We need the piece that stirs up dirt beside each suction slot of a pool-floor robot. It fits a recess in the robot's flat underside, 100 mm long, 10 wide and 2 deep. Three 3 mm holes go through the 2.4 mm plate above the recess, on its centreline, at the middle and 40 mm to each side. There is at least 5 mm of free height above the plate, and while the piece is fitted the robot is still open from above, so that pliers reach the holes.

The underside rides 15.5 mm above the pool floor and can dip by 0.6 mm here as the robot rocks. The robot is pushed with only 1.8 N, both ways, so the piece mustn't drag on a flat floor, and it has to give way to folds in the liner and to pebbles. It lives in chlorinated water. Fitting should take seconds, from below, with no loose hardware. Two per robot, 100,000 a year.

The piece has to bend either way and hold itself in, so one soft material does both jobs: TPE, injection moulded, parted along the blade and through the studs.

A base of 100 × 10 × 2 mm fills the recess flush. The blade hangs 13 mm below the underside, which leaves 2.5 mm to the floor, or 1.9 when the robot dips, so it doesn't brake on a flat floor. It tapers from 2 mm at the root to 1 mm at the tip, which spreads the bending along the blade.

Eight slits, 1 mm wide, run up to 2.5 mm below the base and make nine fingers. A pebble then lifts one or two of them, not the whole blade.

Three 3 mm studs pass the plate and end in tapered barbs, 4.4 mm across at the shoulder. They are pulled through from below, squeeze in the 3 mm holes and spring out above. A barb alone would leave nothing to pull: put in from below, it jams 1.6 mm into the 2.4 mm plate, with its tip still 0.8 mm short of the top, and pushing only swells the soft stud. So each barb has a tail, 2.5 mm across and running on 20 mm past the tip. It slips through the hole and stands 19 mm above the plate when the barb jams; there it is gripped with pliers, pulled and then cut off at the barb. What stays is 3.5 mm high, within the 5 mm that are free.

The part in FreeCAD (millimetres):

```python
"""Scraper. The base lies on z = 0, the slit blade hangs below it, and three barbed studs pull through the plate above the recess."""

import math
import FreeCAD as App
import Part
from FreeCAD import Vector

WALL = 2.4
SCRAPER_L = 100.0
SCRAPER_W = 10.0
SCRAPER_T = 2.0
SCRAPER_STUDS, FINGERS, BLADE_H = (-40, 0, 40), 9, 13.0
TAIL_D, TAIL_L = 2.5, 20.0  # each barb is pulled through by its tail, which is then cut off; the length is past the barb's tip


def along(points, x0, x1):
    """A (y, z) outline drawn out along x."""
    corners = [Vector(x0, y, z) for y, z in points]
    return Part.Face(Part.makePolygon(corners + corners[:1])).extrude(Vector(x1 - x0, 0, 0))


def post(at, d, z0, z1, draft=0.0):
    """A round post, d across at z0; it narrows toward z1 by the draft."""
    base = Vector(*at, z0)
    high = z1 - z0
    if draft:
        return Part.makeCone(d / 2, d / 2 - high * math.tan(math.radians(draft)), high, base)
    return Part.makeCylinder(d / 2, high, base)


scraper = Part.makeBox(SCRAPER_L, SCRAPER_W, SCRAPER_T, Vector(-SCRAPER_L / 2, -SCRAPER_W / 2, 0))
blade = along([(-1, 0), (1, 0), (0.5, -BLADE_H), (-0.5, -BLADE_H)], 1 - SCRAPER_L / 2, SCRAPER_L / 2 - 1)
scraper = scraper.fuse(blade)

pitch = (SCRAPER_L - 2) / FINGERS
slit_h = 2 * BLADE_H - 5
slits = []
for i in range(FINGERS - 1):
    x = (i - (FINGERS - 2) / 2) * pitch
    slits.append(Part.makeBox(1, 4, slit_h, Vector(x - 0.5, -2, -BLADE_H - slit_h / 2)))
scraper = scraper.cut(slits)

studs = []
for x in SCRAPER_STUDS:
    studs.append(post((x, 0), 3, SCRAPER_T, SCRAPER_T + WALL))
    studs.append(post((x, 0), 4.4, SCRAPER_T + WALL, SCRAPER_T + WALL + 3.5, 20))
    studs.append(post((x, 0), TAIL_D, SCRAPER_T + WALL + 1, SCRAPER_T + WALL + 3.5 + TAIL_L))

result = scraper.multiFuse(studs).removeSplitter()
Part.show(result)
```
